Nested aluminium tubes slide in each other at 10 mm/s, and need something to run on. The gap between two tubes is 3 mm a side, with some scatter from extrusion and coating; we want 0.25 of play in it.

Each pad sits on a 2 mm wall with two 8 mm holes, 18 apart along the tube. Nothing may stand out on the wall's other side. The pad only has to stay put by itself until the next tube shuts it in. When someone leans on the raised machine, one pad bears 450 N.

One pad in each column must also hold a magnet of 4 diameter and 4 long. There are 24 pads in a column, so 9,600 a year, and they can't be oiled in service.

Acetal slides on coated aluminium without oil, and 9,600 a year pays for a small mould. The gap scatters, so the pads are moulded thick and skimmed to the gap gauged on each column. At nominal size that is 2.75, which leaves the 0.25 of play.

The face is 20 x 40. With 1 mm chamfers across both ends, which lead it onto the next tube, and two holes, 736 mm² remain. So 450 N gives 0.6 MPa.

Two pegs on the back are 8.08 across, a light press in the 8 mm holes. They are 1.9 long, so they end just inside the 2 mm wall. A 3.92 hole runs through each: it cores the thick spot, holds grease, and grips the 4 mm magnet where one is needed.

The model, in CadQuery:

```python
"""Guide pad. Each column's pads are skimmed to the gaps gauged on its coated tubes."""

import cadquery as cq

PUSH_FIT = 0.08
TUBE_WALL = 2
TUBE_GAP = 3
PAD_W = 20
PAD_H = 40
PEG_D = 8
PEG_PITCH = 18
PAD_PLAY = 0.5  # across each stage between bare tubes; their powder coat leaves about 0.35
PAD_T = TUBE_GAP - PAD_PLAY / 2
MAGNET_D = 4
thick = PAD_T

pad = (
    cq.Workplane("XY")
    .box(PAD_W, PAD_H, thick, centered=(True, True, False))
    .faces(">Z")
    .edges("|X")
    .chamfer(thick - PAD_T + 1)
    .faces("<Z")
    .workplane()
    .rarray(1, PEG_PITCH, 1, 2)
    .circle((PEG_D + PUSH_FIT) / 2)
    .extrude(TUBE_WALL - 0.1)
    .faces("<Z")
    .edges()
    .chamfer(0.3)
    .faces(">Z")
    .workplane()
    .rarray(1, PEG_PITCH, 1, 2)
    .hole(MAGNET_D - PUSH_FIT)  # cores the peg, and holds grease or the limit magnet
)

result = pad
```
